Four pads on the body of a contrabass clarinet lie close beside the rods that work them. Each needs an arm from rod to cup.

Datum: the body's axis, with x through the centre of the cup.
- The rod is 5 mm across and runs parallel to the body, 38 mm from its axis and 30° round from the cup.
- With the pad shut, the cup's flat top lies at x = 28. The flat is 8 to 9 mm across, on cups of 20 to 32 mm.
- No other rod runs between rod and cup.
- The wood's surface has a radius of 26 mm.
- The pad may be pressed with 5 N.

Total: 80 arms a year.

With nothing to arch over, the arm takes the short way: from the rod at (32.9, 19) down to the cup's level, then straight across the cup. Its underside lies at x = 28, on the cup's top, and it runs past both sides of the centre, so it can be brazed right across the flat.

It is cut from 2.5 mm nickel silver plate, 4 mm wide. The pad's 5 N acts about 15 mm from the edge of the hub: 5 × 15 / 6.7 = 11 MPa. The section is thus chosen for stiffness and handling rather than strength.

The hub is 7.5 mm across with a 5.1 mm hole, which slips over the rod with a brazing gap. One profile serves all four cups, because their tops lie at the same height. Silver plate follows brazing.

The part in OpenSCAD (millimetres):

```openscad
// Cup arm 30.

$fn = 96;

SEAT = 21;
GAP = 0.05;
LANE = 38;
ROD_D = 5;
ARM_T = 2.5;
ARM_W = 4;
HUB_D = 7.5;
CUP_H = 7;
CUP_TOP = SEAT + CUP_H;

function polar(r, angle) = [r * cos(angle), r * sin(angle)];

// A round-ended bar from point to point.
module bar(a, b, width = ARM_W) {
    hull()
        for (p = [a, b])
            translate(p) circle(d = width);
}

reach = 30;

level = CUP_TOP + ARM_W / 2;
start = polar(LANE, reach);

linear_extrude(height = ARM_T, center = true)
    difference() {
        union() {
            bar(start, [level, 6]);
            bar([level, 6], [level, -5]);
            translate(start) circle(d = HUB_D);
        }
        // brazing gap round the rod
        translate(start) circle(r = ROD_D / 2 + GAP);
    }
```
